Please design the tray that carries one battery on the side of our drone. We need 120 a year, a left and a right for each aircraft.

Datum: aircraft centre, x outboard, y rearward. The tray is clamped under a frame tongue, 40 wide about y 15 and ending at x 121, by the four M3 leg screws at x 83 and 115, y 1 and 29. The leg's socket bears on it from below. The 920 g battery covers x 96 to 152 and y -71 to 73, on a saddle that bridges the tongue. The saddle has two 8 mm pegs, 1.8 long, at x 124, y -29 and 45. Two straps, 18 x 1.5, loop round battery and tray at the same y. On the left side, a 7 mm cable bush stands 2 mm out under the frame at x 97, y 15. Landings reach 3 g, outdoors.

At 3 g the battery weighs 27 N, and its centre is only 9 mm outboard of the outer leg screws, which makes 0.24 N·m. The sheet bends more lengthwise: the saddle bridges the tongue, so about 16 N comes down near the front peg, 30 mm ahead of the front screws. That's 0.48 N·m on a section 63 mm wide, or under 12 MPa, and 7075-T6 yields above 400 MPa. So 2 mm is ample, and it just hides the 1.8 mm pegs.

I keep the tray flat, with no bends. Turned over, the same piece then serves the other side, and it needs only cutting and deburring, then anodising against the weather.

A 40 mm wide root matches the frame tongue and reaches in to x 76, past the inner screws. The deck is 63 x 106 mm, shorter than the battery, because the saddle carries the ends. Each strap drops through a 22 x 3 mm slot just inboard of the battery, with 4 mm of sheet left beside it, and comes round the outer edge at x 152. The peg holes are 8.5 mm, so the saddle drops in by hand. The 7 mm hole takes the cable bush.

The part in OpenSCAD (millimetres):

```openscad
// Pack tray.

$fn = 96;
eps = 0.01;

CLEAR_3 = 3.4;
PLATE_T = 2;
TONGUE_W = 40;
MOUNT_LEAD_HOLE = 7;
LEG_Y = 15;
LEG_SCREW_X = [83, 115];
LEG_SCREW_PITCH = 28;
COMPASS_WAY_X = 97;
PACK = [56, 144, 57];
PACK_X = 124;
SADDLE_PLAY = 0.5;
SADDLE_PEG = 8;
STRAP_W = 18;
STRAP_PITCH = 74;
TRAY_Y = 8;
TRAY_L = 106;
TRAY_ROOT = 76;
TRAY_WEB = 7;
CORNER_R = 4;
STRAP_YS = [for (s = [-1, 1]) TRAY_Y + s * STRAP_PITCH / 2];

inner = PACK_X - PACK[0] / 2;
outer = PACK_X + PACK[0] / 2;

// rounds outer and inner corners alike
module fillet(r) {
    offset(r = r) offset(r = -2 * r) offset(delta = r) children();
}

module outline() {
    fillet(CORNER_R) {
        translate([inner - TRAY_WEB, TRAY_Y - TRAY_L / 2])
            square([outer - inner + TRAY_WEB, TRAY_L]);
        translate([TRAY_ROOT, LEG_Y - TONGUE_W / 2])
            square([inner - TRAY_ROOT, TONGUE_W]);
    }
}

module slot(length, width) {
    hull()
        for (s = [-1, 1])
            translate([0, s * length / 2]) circle(d = width);
}

module hole(d) {
    translate([0, 0, -eps]) cylinder(d = d, h = PLATE_T + 2 * eps);
}

module tray() {
    difference() {
        linear_extrude(PLATE_T)
            difference() {
                outline();
                // strap slots
                for (y = STRAP_YS)
                    translate([inner - 1.5, y]) slot(STRAP_W + 1, 3);
            }
        for (x = LEG_SCREW_X, sy = [-1, 1])
            translate([x, LEG_Y + sy * LEG_SCREW_PITCH / 2, 0]) hole(CLEAR_3);
        for (y = STRAP_YS)
            translate([PACK_X, y, 0]) hole(SADDLE_PEG + SADDLE_PLAY);
        translate([COMPASS_WAY_X, LEG_Y, 0]) hole(MOUNT_LEAD_HOLE);
    }
}

tray();
```
